- Fixed upright on a squat bench. A slider with the foot rollers rides on it and is locked at a chosen height.
- Datum: top of the 47.6 mm wide steel spine on which it is welded.
- The slider's two liners have square bores of 38.5 mm at their tightest, with 2 mm corner radii.
- The slider's tube reaches 35 mm above and 33 mm below its locking plunger, which is 9.8 mm in diameter and enters from the front.
- The roller axle lies level with the plunger. It must lock from 70 mm or lower to 180 mm or higher, in steps of 30 mm or less.
- Load: 1,900 N forward on the axle, repeated at every squat.
- The slider goes on over the top.
- Home use, sweat. 10,000 a year.

The liners call for a square post, which also stops the slider turning. Stock 38.1 mm tube leaves 0.2 mm a side in the tightest part of the bore, a little less once coated.

Six 10.5 mm holes run up the front wall at 24 mm pitch, from 65.4 to 185.4 mm above the spine. They give the 9.8 mm plunger room to find its hole, and they stay on the flat, clear of the corners. Only the front wall is drilled, since the plunger needs no more.

The post is 221.4 mm tall. In the top hole the slider's tube then ends 1 mm below the post's end, so both liners still have post inside them.

The root is the critical section: 1,900 N x 185.4 mm = 352 Nm, which on a 2 mm wall is about 111 MPa. The steel is S355, sawn, drilled in a jig, welded and powder coated. Because the load repeats, the root weld limits the life, not the tube.

The model, in FreeCAD:

```python
"""Ankle post. Heights run from the floor: the top of the spine, on which the post stands, is at z = DECK (32.6 mm). The front is -y."""

import FreeCAD as App
import Part
from FreeCAD import Vector

INCH = 25.4
HEAVY_WALL, TUBE_R = 2, 3  # tube wall and corner radius
BASE_H = 1.125 * INCH
POST = 1.5 * INCH
FLOOR_PAD_T = 4
DECK = FLOOR_PAD_T + BASE_H
HOLE_PITCH = 24
HOLE_COUNT = 6
LOCK_HOLE = 10.5
ANKLE_TOP = 254
ANKLE_Z = 170
ANKLE_HOLE_ZS = [ANKLE_Z + (2 - k) * HOLE_PITCH for k in range(HOLE_COUNT)]


def rounded_bar(z, w, h, length, r):
    bar = Part.makeBox(w, h, length, Vector(-w / 2, -h / 2, z))
    uprights = [e for e in bar.Edges if abs(e.tangentAt(e.FirstParameter).z) > 0.9]
    return bar.makeFillet(r, uprights)


def box_tube(z, w, h, length, wall=HEAVY_WALL, r=TUBE_R):
    bore = rounded_bar(z, w - 2 * wall, h - 2 * wall, length, r - wall)
    return rounded_bar(z, w, h, length, r).cut(bore)


holes = [
    Part.makeCylinder(LOCK_HOLE / 2, 2 * HEAVY_WALL, Vector(0, -POST / 2, z), Vector(0, 1, 0))
    for z in ANKLE_HOLE_ZS
]
post = box_tube(DECK, POST, POST, ANKLE_TOP - DECK).cut(holes)

result = post
Part.show(result)
```
